One design has to serve two cameras, in a large and a small thrown ball. It holds an M12 × 0.5 lens square over an imager and keeps stray light out. Datum: the imager's steel plate, z = 0.

The chip is 7 × 7 × 1.5 mm, on the axis. The plate has 2.4 mm holes at x = ±10, and its flex tail leaves beyond y = −9.5. In the large ball a board lies on top at z = 12, with a 15 mm centre hole and the same two screw holes. In the small ball nothing lies on top, and screws come up through board, film and plate, 2.45 mm in all.

The lens thread starts at z = 4.5. The small lens has a 17 mm collar at z = 14.6. Focusing moves the lenses by up to 1 mm each way, once, and then they must stay put. In a landing, the large lens and imager (18 g) see 630 g sideways, about 110 N. 20,000 a year.

Black PA6-GF30 blocks light, is stiff and takes a fine thread, and 20,000 a year justifies a mould. I core the bore, then drill and tap it M12 × 0.5, because a moulded thread would have to be unscrewed from the steel.

The body is 16.4 mm round and 12 mm high, so it meets the large ball's board. A 14.8 mm spigot, 1.4 mm high, centres it in the 15 mm hole. It carries the side load at 110 / (14.8 × 1.1) = 7 MPa. The top ends at 13.4 mm, which leaves 1.2 mm under the small lens's collar, enough for the 1 mm of focus.

Two ears carry screw holes 20 mm apart, open from both ends. One shape thus takes the board above and the plate below, or everything from below.

A rib on +y, away from the flex tail, holds an M2 × 4 set screw at z = 9. It presses on the lens thread and locks the focus.

The model, in build123d:

```python
"""Lens holder."""

import math
from build123d import *

BORE_DRAFT = 0.6
TAP22_PILOT = 1.9
LENS_THREAD = 12
HOLDER_D, HOLDER_HEIGHT, HOLDER_SPAN, HOLDER_BOSS_D = 16.4, 12, 20, 4.8
LENS_SINK = 12.6
SPIGOT_D = 14.8
SPIGOT_HEIGHT = 1.4
LOCK_THREAD = 2
LOCK_Z = 9
LOCK_RIB = 4.4
LOCK_REACH = 10


def slope(angle):
    return math.tan(math.radians(angle))


HOLDER_POSTS = [(side * HOLDER_SPAN / 2, 0) for side in (1, -1)]


def peg(diameter, start, end, draft):
    """A round along z that has its diameter at start and grows by the draft toward end."""
    return ring((0, start), (diameter / 2, start), (diameter / 2 + abs(end - start) * slope(draft), end), (0, end))


def ring(*corners):
    """The body of revolution about z of an outline of (radius, z) corners."""
    with BuildPart() as part:
        with BuildSketch(Plane.XZ):
            Polygon(*corners, align=None)
        revolve(axis=Axis.Z)
    return part.part


def holder_body():
    """The lens holder's outside and its two screw holes; z = 0 lies on the imager's plate."""
    with BuildPart() as part:
        add(peg(HOLDER_D, 0, HOLDER_HEIGHT, -BORE_DRAFT))
        with BuildSketch():
            SlotCenterToCenter(HOLDER_SPAN, HOLDER_BOSS_D)
        extrude(amount=HOLDER_HEIGHT, taper=BORE_DRAFT)
        with BuildSketch():
            Rectangle(LOCK_RIB, LOCK_REACH, align=(Align.CENTER, Align.MIN))
        extrude(amount=HOLDER_HEIGHT, taper=BORE_DRAFT)
        top = HOLDER_HEIGHT + SPIGOT_HEIGHT
        add(ring((0, HOLDER_HEIGHT), (SPIGOT_D / 2, HOLDER_HEIGHT), (SPIGOT_D / 2, top - 0.3), (SPIGOT_D / 2 - 0.3, top), (0, top)))
        with Locations(*HOLDER_POSTS):
            for end in (0, HOLDER_HEIGHT):
                add(peg(TAP22_PILOT, end, HOLDER_HEIGHT / 2, -BORE_DRAFT), mode=Mode.SUBTRACT)
    return part.part


with BuildPart() as part:
    add(holder_body())
    with Locations((0, 0, HOLDER_HEIGHT + SPIGOT_HEIGHT)):
        CounterSinkHole(LENS_THREAD / 2, LENS_SINK / 2, counter_sink_angle=90)
    with Locations(Pos(0, LOCK_REACH, LOCK_Z) * Rot(-90, 0, 0)):
        Cylinder(LOCK_THREAD / 2, LOCK_REACH, align=(Align.CENTER, Align.CENTER, Align.MAX), mode=Mode.SUBTRACT)

result = part.part
```
